A conveyor roller's aluminium pulley turns on a fixed shaft, and we need a part that carries the innermost of its three ball bearings inside the pulley's 31.975 mm bore and keeps the other two from moving inward. Starting from the bore's inner end, the small bearing (28 mm outside, 8 mm wide) occupies 0 to 8 mm and is already located lengthwise by the shaft, while the outer rings of the 32 mm pair begin at 27.5 mm; a circlip 21.5 mm across sits on the shaft just in front of the pair. The first 22 mm of the bore are only the ends of eight narrow ribs, and the bore is solid beyond; assume that all 640 N of goods may pass through the small bearing, in a roller that warms up in use, at 50,000 a year.

The small bearing needs a round seat, yet eight ribs pressing on a thin wall would push it out of round. The sleeve therefore grips the pulley only between 12 and 22.5 mm, at 32.035 mm, which is 0.06 mm over the bore. There its wall is 3.5 mm thick. Round the bearing it is 31.7 mm across and stands 0.14 mm clear of the ribs.

The far end is reduced in the same way, so that the sleeve does not widen the bore where the pair sits. Its end face still stops their outer rings. Cones of 5° lead into the gripping band from both sides.

The bearing seat is 27.98 mm across and 8.5 mm deep. The extra 0.5 mm keeps the bearing off the sleeve's shoulder, since the shaft already sets its place. The load on the seat is 640 / (28 × 8) = 2.9 MPa. Beyond it, a 25 mm bore clears the circlip by 1.75 mm.

It is turned from 6061-T6 tube, both seats in one chucking so that they run true. Aluminium grows with the pulley, so the grip stays the same when warm.

The model, in build123d:

```python
"""Bearing sleeve."""

import math
from build123d import *

PRESS = 0.06  # interference of the large turned seats, which are held to IT7
LEAD = 0.5
RAMP = 5
BIG_BEARING = BIG_ID, BIG_OD, BIG_W = 15, 32, 9  # ISO 15, 6002
MID_BEARING = MID_ID, MID_OD, MID_W = 12, 28, 8  # ISO 15, 6001
BIG_SEAT, MID_SEAT = BIG_OD - 0.025, MID_OD - 0.02  # the tight half of N7, which still grips in warm aluminium
TUBE_L = 260
PULLEY_L = 30
PULLEY_SPIGOT = 21
PULLEY_LIP = 5.5
SPACER_BORE, SPACER_NOSE_D, SPACER_NOSE_L = 25, 31.7, 12  # the pulley does not squeeze the inboard bearing
SPACER_TAIL_L = 5  # nor does the sleeve widen the seat of the pair
INBOARD_X = TUBE_L - PULLEY_SPIGOT
PAIR_X = TUBE_L + PULLEY_L - PULLEY_LIP - 2 * BIG_W
CUT = Mode.SUBTRACT


def rod(d, start, end, draft=0, mode=Mode.ADD):
    """A round length of the piece in hand; with draft it narrows from start to end."""
    end_r = d / 2 - abs(end - start) * math.tan(math.radians(draft))
    with BuildSketch(Plane.XZ) as half:
        Polygon((0, start), (d / 2, start), (end_r, end), (0, end), align=None)
    revolve(half.sketch, mode=mode)


def rims(body, *places):
    """The round edges at each (diameter, z)."""
    return [edge for edge in body.edges().filter_by(GeomType.CIRCLE) for d, z in places
            if abs(2 * edge.radius - d) < 0.01 and (edge.arc_center - (0, 0, z)).length < 0.01]


length = PAIR_X - INBOARD_X
with BuildPart() as sleeve:
    rod(SPACER_NOSE_D, 0, length)
    rod(BIG_SEAT + PRESS, SPACER_NOSE_L, 0, RAMP)
    rod(BIG_SEAT + PRESS, SPACER_NOSE_L, length - SPACER_TAIL_L)
    rod(BIG_SEAT + PRESS, length - SPACER_TAIL_L, length, RAMP)
    rod(MID_SEAT, 0, MID_W + LEAD, mode=CUT)  # the shaft alone sets this bearing's place
    Hole(SPACER_BORE / 2)
    chamfer(rims(sleeve, (MID_SEAT, 0), (SPACER_NOSE_D, length)), LEAD)

result = sleeve.part
```
